The sprung arm of a belt sander: it slides in a socket, pushes the belt's idler outward and carries the idler's rocking bracket. Zero is the socket's mouth, on the bar's axis, with the belt fitted.
- Socket 8 mm bore, 48 mm deep. Travel 3 mm out, 7 mm in.
- Spring 5.6 mm across, 36.2 mm long as fitted, from 0.7 mm down the drill point in the socket's floor.
- A 4 mm guide pin at −9, with an M3 end, takes hard blows endways.
- Bracket 6.8 mm wide, on a 2 mm cross pin at 45.5, 1.9 mm above the axis. An M3 tracking screw at 28 passes through an 8.2 mm spring.
- The belt runs 6.3 mm from the axis at 52.
- A sprung shoe's front end, 6.6 mm to one side at 39, must find support when pressed.
- 50 N sideways at 62.5.
- Grit. 8,000 a year.

A round shank that must slide and an open channel for the bracket make an awkward piece to cut from bar. It is investment cast in 42CrMo4. Then the shank is turned to 7.95 mm, the holes are drilled in a jig, and the piece is phosphated.

The shank is drilled 5.8 mm hollow, so the spring lies inside it and 40 mm of shank can still guide the bar. The hollow's floor is cut flat: a common drill's point, 1.7 mm long, would break through the 1.5 mm of steel left before the guide pin's hole. With 50 N at the idler and the bar 3 mm out, the worst section, at the end of the hollow, sees about 70 MPa.

The guide pin stands in a reamed 4 mm hole from the underside up to the axis, and M3 thread beyond only keeps it there. The head is 11.2 mm wide, which clears the belt by 0.7 mm at the front. Its channel is 7.3 mm wide, with a round pocket for the tracking spring and a boss below for more thread. The head's flat side catches the shoe's front end after about 1 mm, and a small rib stands further back.

The part in CadQuery (millimetres):

```python
"""Tension bar."""

import cadquery as cq

EDGE = 0.4  # chamfer of turned pieces
BELT_Z = 14
BAR_D, BAR_END, BAR_X, BAR_FRONT, BAR_W, BAR_H = 8, 32, 84, 124, 11.2, 10
CHANNEL_X, CHANNEL_W, CHANNEL_FLOOR, RIB_X, RIB_W, RIB_H = 94, 7.3, 12, 88.5, 3, 2.3
NEST_D = 5.8
NEST_X = 59.5
GUIDE_X = 63
GUIDE_D = 4
GUIDE_SEAT_Z = BELT_Z
TRACK_X = 100
TRACK_THREAD = 3
ROCK_X = 117.5
ROCK_Z = 15.9
ROCK_PIN_D = 2
TRACK_BOSS, TRACK_BOSS_H = 7, 1  # under the bar
TRACK_POCKET = 8.6
END_THREAD = 3


def bar_head():
    """The channel that carries the nose bracket, as cast. The bar's origin is the root of its shank."""
    length = BAR_FRONT - BAR_X
    x, y = RIB_X - BAR_X, -BAR_W / 2
    head = (
        cq.Workplane("XY")
        .polyline([
            (0, y), (x - RIB_W, y), (x - RIB_W / 2, y - RIB_H), (x, y - RIB_H), (x, y),
            (length, y), (length, -y), (0, -y),
        ])
        .close()
        .extrude(BAR_H / 2, both=True)
        .faces("|Z").edges().chamfer(0.3)
    )
    boss = (
        cq.Workplane("XY", origin=(TRACK_X - BAR_X, 0, -BAR_H / 2))
        .circle(TRACK_BOSS / 2)
        .extrude(-TRACK_BOSS_H)
    )
    floor = CHANNEL_FLOOR - BELT_Z
    channel = (
        cq.Workplane("XY", origin=(CHANNEL_X - BAR_X + length / 2, 0, floor))
        .rect(length, CHANNEL_W)
        .extrude(BAR_H)
        .edges("|Z").fillet(0.8)
    )
    pocket = (
        cq.Workplane("XY", origin=(TRACK_X - BAR_X, 0, floor))
        .circle(TRACK_POCKET / 2)
        .extrude(BAR_H)
    )
    return head.union(boss).cut(channel).cut(pocket)


d, end = BAR_D - 0.05, BAR_END - BAR_X
shank = cq.Workplane("YZ").circle(d / 2).extrude(end).faces("<X").edges().chamfer(EDGE)
nest = cq.Workplane("YZ", origin=(end, 0, 0)).circle(NEST_D / 2).extrude(NEST_X - BAR_END)
bar = bar_head().union(shank.cut(nest))

guide = (
    cq.Workplane("XY", origin=(GUIDE_X - BAR_X, 0, GUIDE_SEAT_Z - BELT_Z))
    .circle(GUIDE_D / 2)
    .extrude(-BAR_D)
)
bar = bar.cut(guide)

for hole, plane, place in (
    (END_THREAD, "XY", (GUIDE_X - BAR_X, 0, 0)),
    (TRACK_THREAD, "XY", (TRACK_X - BAR_X, 0, 0)),
    (ROCK_PIN_D, "XZ", (ROCK_X - BAR_X, 0, ROCK_Z - BELT_Z)),
):
    bar = bar.cut(cq.Workplane(plane, origin=place).circle(hole / 2).extrude(BAR_W, both=True))

result = bar
```
